- The visible top of a small motion platform's deck. It hides the lightening pockets and screw heads of the plate beneath, and a model car stands on it.
- Plate beneath: flat, Ø284, with round pockets up to 62 mm wide.
- From the common centre, the plate has four M3 inserts on a 120 mm radius, at −34°, 26°, 146° and 206°. Button screws M3 × 6 go in from above and want about 4 mm of thread.
- The car's two M3 screws pass through from below at (−14.1, −27.4) and (3.0, 30.1) mm.
- It must not overhang the plate's edge, where hands and sleeves catch.
- Load: 2 kg, spread by whatever stands on it.
- It moves with the deck, so it should be light.
- One per machine, 20 machines a year.

This is a flat cover with six holes, so it is routed from dark grey ABS sheet and needs no further shaping. It is not laser-cut, because a laser melts the edge of ABS and drives off toxic fumes, hydrogen cyanide among them.

The sheet is 2 mm thick. That leaves 4 mm of an M3 × 6 screw for the insert, and the disc weighs about 0.13 kg (126 cm³ at 1.05 g/cm³). The plate carries it except over the pockets and screw heads, where it spans 62 mm at most.

Its diameter is 283 mm, so its edge lies 0.5 mm inside the plate's all round. A small error in the holes then doesn't make it overhang.

All six holes are Ø3.4, a clearance fit for M3. The four outer ones hold the disc down. The two inner ones let the car's screws through, and the car clamps the middle of the disc to the plate.

The model, in CadQuery:

```python
"""Top disc."""

import math
import cadquery as cq

DISC_T = 2
DISC_D = 283
DISC_SCREW_R, DISC_SCREW_SPREAD, DISC_SCREW_TURN = 120, 30, -4
CAR_AT, CAR_HEADING = (-24, -61), 73.5  # middle of the front axle; the way to the rear axle
CAR_POSTS = (35, 95)
M3_CLEAR = 3.4


def polar(radius, angle):
    return radius * math.cos(math.radians(angle)), radius * math.sin(math.radians(angle))


CAR_HOLES = [(CAR_AT[0] + x, CAR_AT[1] + y) for x, y in (polar(post, CAR_HEADING) for post in CAR_POSTS)]
DISC_SCREWS = [polar(DISC_SCREW_R, DISC_SCREW_TURN + side + spread) for side in (0, 180) for spread in (-DISC_SCREW_SPREAD, DISC_SCREW_SPREAD)]

result = (
    cq.Workplane("XY")
    .circle(DISC_D / 2)
    .pushPoints(DISC_SCREWS + CAR_HOLES)
    .circle(M3_CLEAR / 2)
    .extrude(DISC_T)
)
```
